The shoulder of a 16 mm ball screw is too narrow to support its bearing well. A spacer is needed between them. Datum: the shoulder, measuring toward the bearing.

- Journal: 11.99 mm in diameter.
- Bearing inner ring: bore 12 mm, outside 18.4 mm, its face at 4 mm.
- A fixed housing bore of 19 mm surrounds the gap for most of its length.
- A locknut beyond the bearings clamps everything together.
- It turns with the screw at up to 3,000 rpm, in grease.
- Axial load: 5 kN, compressive.
- 1,200 a year.

A plain turned ring of C45, blackened, does this job. Its bore is 12 mm and its length 4 mm, as the neighbours require.

The outside diameter is the one open size. At 18 mm it covers nearly all of the inner ring's face, yet clears the fixed bore by 0.5 mm all round. After 0.3 mm edge breaks it touches the ring over 113 mm², so 5 kN gives 44 MPa. On the screw's shoulder the contact is 76 mm² and 65 MPa, which steel carries easily. The locknut clamps it, so it needs no fastening of its own.

The part in build123d (millimetres):

```python
"""Thrust collar."""

from build123d import *

SEAM = 0.3  # small edge break
BEARING_BORE = 12
SLEEVE_D = 18
COLLAR_L = 4


def half_section(points):
    """The face that a round piece is revolved from: (diameter, z) points."""
    with BuildSketch(Plane.XZ) as section:
        with BuildLine():
            Polyline([(d / 2, z) for d, z in points], close=True)
        make_face()
    return section.sketch


def ring_section(bore, d, length, edge):
    return half_section([(bore + 2 * edge, 0), (d - 2 * edge, 0), (d, edge), (d, length - edge), (d - 2 * edge, length),
                         (bore + 2 * edge, length), (bore, length - edge), (bore, edge)])


with BuildPart() as collar:
    revolve(ring_section(BEARING_BORE, SLEEVE_D, COLLAR_L, SEAM), Axis.Z)

result = collar.part
```
